Loose clamping fingers 76 mm wide stand side by side on a folding machine's beam, and each needs a carrier that joins its hardened nose block to the beam. Behind and above the fold line, the nose block's top lies at 55 mm height, with a rib 12 mm wide and 5 mm high from 81 to 93 mm and a 6.2 mm centring hole at 74 mm; a keeper below has M10 threads at 107 mm and a hook clamp above has 11 mm holes at 130 mm, both 20 mm to each side of the middle; the beam offers a lip whose underside is 85 mm high from 142 to 172 mm, and a groove from 256 to 271 mm, open between 70 and 85.1 mm height. Each nose is pushed up with 5 kN and back with 3.7 kN, nothing may stand in front of a 45 degree plane rising from the fold line, and 900 carriers a year are needed.

The carrier is a lever: the nose pushes up in front, the lip holds it down, and the tail presses into the groove with 5 × 142 / 121 = 5.9 kN. A bar 30 mm thick fills the height between nose block and lip. Its weakest section is at the keeper's screws, with 5 kN × 107 mm / 6200 mm³ = 86 MPa, so C45 needs no hardening.

It is sawn from flat bar and milled, 74 mm wide, which leaves 2 mm between neighbours. The front is cut at 45 degrees to stay behind the free plane.

A cross groove 12.5 mm wide and 5.5 mm deep takes the nose block's rib; its rear wall carries the thrust, so the screws don't. The tail is stepped to a tongue 15 mm thick, with 0.1 mm of play in the beam's groove. A blind hole grips a 6 mm pin that centres the nose block. The keeper's screws pass through counterbored holes, and the clamp's two screws enter M10 threads.

The model, in OpenSCAD:

```openscad
// Finger holder 76.

$fn = 96;

PIN_TIGHT = 0.02;  // off the hole that grips a dowel pin
LIP_H = 85;
FINGER_H = 55;
TAIL_Y = 93;
NOSE_R = 0.5;
KEY_RIB_Y = 81;
KEY_RIB_H = 60;
KEY_GROOVE = [KEY_RIB_Y - NOSE_R, TAIL_Y];
KEY_GROOVE_H = KEY_RIB_H + 0.5;
HOLDER_REAR = 270;
HOLDER_STEP = 255;
HOLDER_STEP_H = 70;
KEEPER_SCREW_Y = 107;
KEEPER_SCREW_CLEAR = 11;
KEEPER_HEAD_D = 18;
KEEPER_HEAD_DEPTH = 11;
CLAMP_SCREW_Y = 130;
CLAMP_SCREW_D = 10;
FINGER_SCREW_INSET = 18;
FINGER_PIN_Y = 74;
FINGER_PIN_D = 6;
FINGER_PIN_L = 16;
FINGER_PIN_OUT = 6;

width = 76;
eps = 0.01;

module body() {
    translate([1 - width / 2, 0, 0])
        rotate([90, 0, 90])
            linear_extrude(width - 2)
                polygon([
                    [FINGER_H + 2, FINGER_H],
                    [HOLDER_REAR, FINGER_H],
                    [HOLDER_REAR, LIP_H],
                    [LIP_H, LIP_H],
                    [FINGER_H + 2, FINGER_H + 2]
                ]);
}

// Slot across the full width, open at the underside
module underside_slot(y0, y1, top) {
    translate([-width / 2, y0, FINGER_H - eps])
        cube([width, y1 - y0, top - FINGER_H + eps]);
}

module finger_screws(y) {
    for (s = [-1, 1])
        translate([s * (width / 2 - FINGER_SCREW_INSET), y, 0])
            children();
}

module through_hole(d) {
    translate([0, 0, FINGER_H - eps])
        cylinder(d = d, h = LIP_H - FINGER_H + 2 * eps);
}

// Blind hole with a drill point, going up from z = 0
module pin_hole(d, depth) {
    rotate_extrude()
        polygon([
            [0, -eps],
            [d / 2, -eps],
            [d / 2, depth],
            [0, depth + 0.3 * d]
        ]);
}

difference() {
    body();

    underside_slot(KEY_GROOVE[0], KEY_GROOVE[1], KEY_GROOVE_H);
    underside_slot(HOLDER_STEP, HOLDER_REAR + eps, HOLDER_STEP_H);  // leaves the tongue

    finger_screws(KEEPER_SCREW_Y) {
        through_hole(KEEPER_SCREW_CLEAR);
        translate([0, 0, LIP_H - KEEPER_HEAD_DEPTH])
            cylinder(d = KEEPER_HEAD_D, h = KEEPER_HEAD_DEPTH + eps);
    }

    finger_screws(CLAMP_SCREW_Y)
        through_hole(CLAMP_SCREW_D);

    translate([0, FINGER_PIN_Y, FINGER_H])
        pin_hole(FINGER_PIN_D - PIN_TIGHT, FINGER_PIN_L - FINGER_PIN_OUT + 1);
}
```
